The furnace's work lies in a horizontal gas-tight vessel that is heated from outside. This part is its cylindrical middle; we build 15 a year.

Datum is the vessel's axis at the front joint. There a conical neck of 500 mm inside diameter is welded on. The dished rear head, also 500 inside and 5 thick, joins 1,035 further back. Heaters and lining leave a radius of 270 free.

Inside, a basket with its charge, about 150 kg in all, stands on two skids 35° either side of the lowest line. Outside, ceramic piers carry the vessel 366 and 936 behind the datum, between 10° and 37° from the lowest line on both sides.

It works at up to 950 °C in nitrogen, argon or forming gas, with air outside and at most 50 mbar inside. Cold, it is pumped down to 1 mbar.

Vacuum decides the shape. A round shell carries it as plain compression: 0.1 × 250/5 = 5 N/mm² in a 5 mm wall. Buckling is far off as well. For a true cylinder it would take 0.92 × 193,000 × (5/250)^2.5 ÷ (1,035/250) = 2.4 N/mm², or 24 bar, so some out-of-roundness from rolling does no harm.

Hot, the pressure is at most 50 mbar, which gives only 0.005 × 250/5 = 0.25 N/mm². That matters, because at 950 °C steel creeps under quite small stresses.

Weight asks more of the hot wall. The skids stand above the piers, so most of the basket's 1,500 N passes straight through. The shell's own 65 kg, about 320 N for each pair of piers, bends the wall at their upper edges. Zick's saddle formula, with a factor of 0.10 for an arc of 74°, gives 12 × 0.10 × 320 × 250 ÷ (1,035 × 5²) = 3.7 N/mm². At 950 °C a few N/mm² are enough for slow creep, so the shell will gradually go oval there. Its bore must be gauged over the piers once a year, and the shell replaced once it measures 510 mm across. Being 5 mm wider on each side and grown by 4.5 mm with the heat, it then reaches 264.5 of the 270 that are free. Cold, vacuum bends so oval a wall by about 6 × 0.1 × 250 × 5 ÷ 5² = 30 N/mm², which it bears easily. I choose stainless 310, which resists scaling in air at that heat and welds well.

At 15 a year the shell is cut from plate, rolled and TIG welded with argon backing. The single long seam lies along the top, away from the skids and piers that load the lower half. The wall equals the head's, so the two meet edge to edge at the rear joint.

The model, in OpenSCAD:

```openscad
// Retort shell.

$fn = 360;

RETORT_R = 250;
RETORT_T = 5;
RETORT_END = 1200;
DOOR_T = 15;
DOOR_Y = -70;
FLANGE_Y = DOOR_Y + DOOR_T;
NECK_L = 220;
NECK_Y = FLANGE_Y + NECK_L;

eps = 0.1;

outer = 2 * (RETORT_R + RETORT_T);
inner = 2 * RETORT_R;
length = RETORT_END - NECK_Y;

module ring(outer, inner, z0, z1) {
    difference() {
        translate([0, 0, z0])
            cylinder(d = outer, h = z1 - z0);
        translate([0, 0, z0 - eps])
            cylinder(d = inner, h = z1 - z0 + 2 * eps);
    }
}

ring(outer, inner, 0, length);
```
